Two flat console housings on each machine are folded from 2.5 mm aluminium sheet, 50 mm deep and open at the back. A flat 2.5 mm back panel closes each one and comes off for wiring. The sheet is too thin to hold a thread that gets used again and again.

Design a small anchor for the panel's M4 screws. It is welded to the inside of a housing's side wall and ends level with the rim. Four go in each housing, 160 a year in all. Keep within 20 mm of the side wall and 30 mm of the rim, as screens and cables fill the rest. The only load is the panel and the pull of the screws.

A short piece of 12 mm square bar does the job. One flat side lies against the wall for welding, and the end gives the panel a square seat.

The M4 thread runs down the middle and leaves 4 mm of metal on every side, so the weld's heat and the tap both have room. The post is 20 mm long, which is more thread than the screw needs but gives a decent length of weld. Tapping right through means no chips are trapped at the bottom.

It is aluminium, so it can be welded to the housing and anodised with it. I take 6061-T6, which cuts a clean thread.

Rivet nuts in a folded rim would also work, but each housing would need four more flanges. Sawing and tapping 160 little blocks is quick.

The part in OpenSCAD (millimetres):

```openscad
// Corner post.

$fn = 96;

CORNER_POST = 12;
HEIGHT = 20;
HOLE_D = 4;
eps = 0.01;

difference() {
    translate([-CORNER_POST / 2, -CORNER_POST / 2, -HEIGHT])
        cube([CORNER_POST, CORNER_POST, HEIGHT]);
    translate([0, 0, -HEIGHT - eps])
        cylinder(d = HOLE_D, h = HEIGHT + 2 * eps);
}
```
